Background: a hand-guided beveling machine rides on the top face of a steel plate. Two rollers carry it, one at each end of a flat guide, so 3,000 are needed a year.

Requirements:
- Turn on a fixed 8 mm axle, on two pressed-in bushes of 10 mm outside diameter and 12 mm length.
- Fit between two bracket ears 68.5 mm apart.
- The axle's centre is 16.8 mm above the guide's running face. The roller must stand 0.5 to 1 mm below that face, so that the guide doesn't drag.
- The bracket's web and the guide's end are each 18.5 mm from the axle's centre.
- Carry 500 N, with knocks when the machine is set down.
- Run over plate with scale and loose steel chips on it.

The diameter follows from the guide. At 35 mm the roller stands 17.5 - 16.8 = 0.7 mm below the running face and clears web and guide end by 1 mm.

Loose chips are the main nuisance, since a smooth roller rides over every one that it meets. I turn the outside into 11 ribs at a pitch of 6.3 mm. After their 0.8 mm chamfers, each touches the plate over 1.7 mm, about a quarter of the length. The grooves between them are 2.5 mm deep with round floors, so dirt has no corner to pack into.

The material is C45, turned from bar, hardened against scale and knocks, and ground. A 10 mm bore runs right through and takes a bush from each end.

A 19 mm hub stands 0.5 mm beyond the ribs at each end. Only this small face can rub on an ear. The total length of 67.3 mm leaves 0.6 mm of play a side.

CAD program (OpenSCAD, mm):

```openscad
// Roller.

$fn = 96;

ROLLER_D = 35;
ROLLER_ROOT = 30;
ROLLER_RIBS = 11;
ROLLER_PITCH = 6.3;
ROLLER_RIB = 3.3;
ROLLER_EDGE = 0.8;
ROLLER_HUB = 19;
ROLLER_L = 67.3;
BUSH_D = 10;

root_fillet = (ROLLER_PITCH - ROLLER_RIB) / 2 - 0.01;
arc_steps = 12;

function arc(center, r, from, to) = [
    for (k = [0 : arc_steps])
        let (a = from + (to - from) * k / arc_steps)
        center + r * [cos(a), sin(a)]
];

// Outline of one rib, from its lower root to its upper root
function rib(i) =
    let (
        z = (i - (ROLLER_RIBS - 1) / 2) * ROLLER_PITCH,
        bottom = z - ROLLER_RIB / 2,
        top = z + ROLLER_RIB / 2,
        fillet_x = ROLLER_ROOT / 2 + root_fillet
    )
    concat(
        i == 0
            ? [[ROLLER_HUB / 2, bottom]]
            : arc([fillet_x, bottom - root_fillet], root_fillet, 180, 90),
        [
            [ROLLER_D / 2 - ROLLER_EDGE, bottom],
            [ROLLER_D / 2, bottom + ROLLER_EDGE],
            [ROLLER_D / 2, top - ROLLER_EDGE],
            [ROLLER_D / 2 - ROLLER_EDGE, top]
        ],
        i == ROLLER_RIBS - 1
            ? [[ROLLER_HUB / 2, top]]
            : arc([fillet_x, top + root_fillet], root_fillet, 270, 180)
    );

// Half section, from the bottom of the bore up the ribbed outside
profile = [
    [BUSH_D / 2, -ROLLER_L / 2],
    [ROLLER_HUB / 2, -ROLLER_L / 2],
    for (i = [0 : ROLLER_RIBS - 1]) each rib(i),
    [ROLLER_HUB / 2, ROLLER_L / 2],
    [BUSH_D / 2, ROLLER_L / 2]
];

rotate_extrude()
    polygon(profile);
```
